- Drives the single gear stage of a filament feeder from a stepper motor that reverses often.
- Datum: the motor's face, z outward along its shaft.
- Shaft: 5 mm, with a flat 2 mm from the axis, from z = 3 to 24. The motor's pilot ends at z = 2.
- Mating gear: 66 teeth, module 0.5, 20°, acetal, from z = 6.9 to 10.9, centres 22 mm apart. Its teeth are thinned for backlash. The reduction must be exactly 3:1.
- A lever's hub turns on the same shaft from z = 11.1 outward and may rub on the pinion's end.
- Load: about 100 N mm, losses included; 16 N at the teeth.
- The pinion must come off for a change of motor.
- Life: 2,000 hours. Quantity: 50,000 a year.

A 3:1 reduction with 66 teeth needs 22 here, which gives a 12 mm outside diameter. The mating gear already has its backlash, so these teeth are full.

Sintered steel suits the quantity, because the press forms teeth and bore in one stroke. It asks for one outline along the whole length. The teeth therefore run all 8.5 mm, although the gear covers only 4 mm.

The spare length behind the gear takes an M3 set screw at z = 5, which bears on the shaft's flat and lets the pinion come off. The hole ends at z = 6.5, short of the gear. Between bore and tooth roots there are 2.4 mm of wall for its thread. The hole is drilled and tapped after sintering, and the bore reamed to 5.02 mm.

The front end is flush with the gear and gives the lever's hub a flat face to rub on.

The part in CadQuery (millimetres):

```python
"""Pinion."""

import cadquery as cq
from math import acos, cos, degrees, pi, radians, sin, tan

M3 = 3
MODULE = 0.5
PRESSURE_ANGLE = 20
PINION_TEETH = 22
GEAR_TEETH = 66
CENTRES = MODULE * (PINION_TEETH + GEAR_TEETH) / 2
PINION_BACK = 2.4
GEAR_FRONT = 10.9
PINION_BORE = 5.02
SET_SCREW_AT = 5


def level(z):
    return cq.Workplane("XY", origin=(0, 0, z))


def polar(centre, radius, angle):
    return (centre[0] + radius * cos(radians(angle)), centre[1] + radius * sin(radians(angle)))


def spur_outline(plane, module, teeth, backlash=0):
    """Involute teeth, the first on +x."""
    pitch = module * teeth / 2
    base, root, tip = pitch * cos(radians(PRESSURE_ANGLE)), pitch - 1.25 * module, pitch + module
    involute = lambda r: tan(a := acos(min(base / r, 1))) - a
    half = lambda r: degrees((pi * module / 2 - backlash) / (2 * pitch) + involute(pitch) - involute(r))
    foot, step = max(base, root), 360 / teeth
    middle = (foot + tip) / 2
    outline = plane.moveTo(*polar((0, 0), root, -half(foot)))
    for at in (k * step for k in range(teeth)):
        point = lambda r, a: polar((0, 0), r, at + a)
        if foot > root:
            outline = outline.lineTo(*point(foot, -half(foot)))
        outline = (
            outline
            .threePointArc(point(middle, -half(middle)), point(tip, -half(tip)))
            .threePointArc(point(tip, 0), point(tip, half(tip)))
            .threePointArc(point(middle, half(middle)), point(foot, half(foot)))
        )
        if foot > root:
            outline = outline.lineTo(*point(root, half(foot)))
        outline = outline.threePointArc(point(root, step / 2), point(root, step - half(foot)))
    return outline.close()


bore = level(PINION_BACK).circle(PINION_BORE / 2).extrude(GEAR_FRONT - PINION_BACK)
set_screw = cq.Workplane("YZ", origin=(0, 0, SET_SCREW_AT)).circle(M3 / 2).extrude(CENTRES)

pinion = (
    spur_outline(level(PINION_BACK), MODULE, PINION_TEETH)
    .extrude(GEAR_FRONT - PINION_BACK)
    .cut(bore)
    .cut(set_screw)
)

result = pinion
```
